When a 10 kV load switch is turned to earth, its three poles close on three copper contacts, 8 mm thick and 210 mm apart in a row, which must be joined to one another and to a single earthing braid. The part that joins them runs square through all three, is joined to them for good before they are cast into the switch's epoxy housing, and stays outside that housing in dry air; at one end, beyond the last contact, a crimped connector grips 22 mm of it and leads to the braid. It must carry a network fault of 25 kA for 1 s, and two switches per substation make 300 a year.

The whole fault current may leave through the one end with the braid, so the full section is needed there. Copper takes about 143 A/mm² for 1 s. A 16 mm rod has 201 mm² and stands 143 x 201 = 28.7 kA; a 14 mm one would stand only 22 kA.

Round copper rod, sawn to length, needs no other work. The contacts then need only a drilled hole each, in which braze fills an even gap all round, and the crimped connector closes on a round end.

The rod is 480 mm long. The outer faces of the contacts are 428 mm apart, so 26 mm stand out at each end: 22 for the connector and 4 to keep it off the brazed joint. Only one end needs this, but with both alike the rod can't be put in the wrong way round.

The part in OpenSCAD (millimetres):

```openscad
// Earthing rod. Brazed into the three earth contacts before they are cast in.

$fn = 96;

EARTH_ROD_D = 16;
EARTH_ROD_HALF = 240;

length = 2 * EARTH_ROD_HALF;

cylinder(d = EARTH_ROD_D, h = length);
```
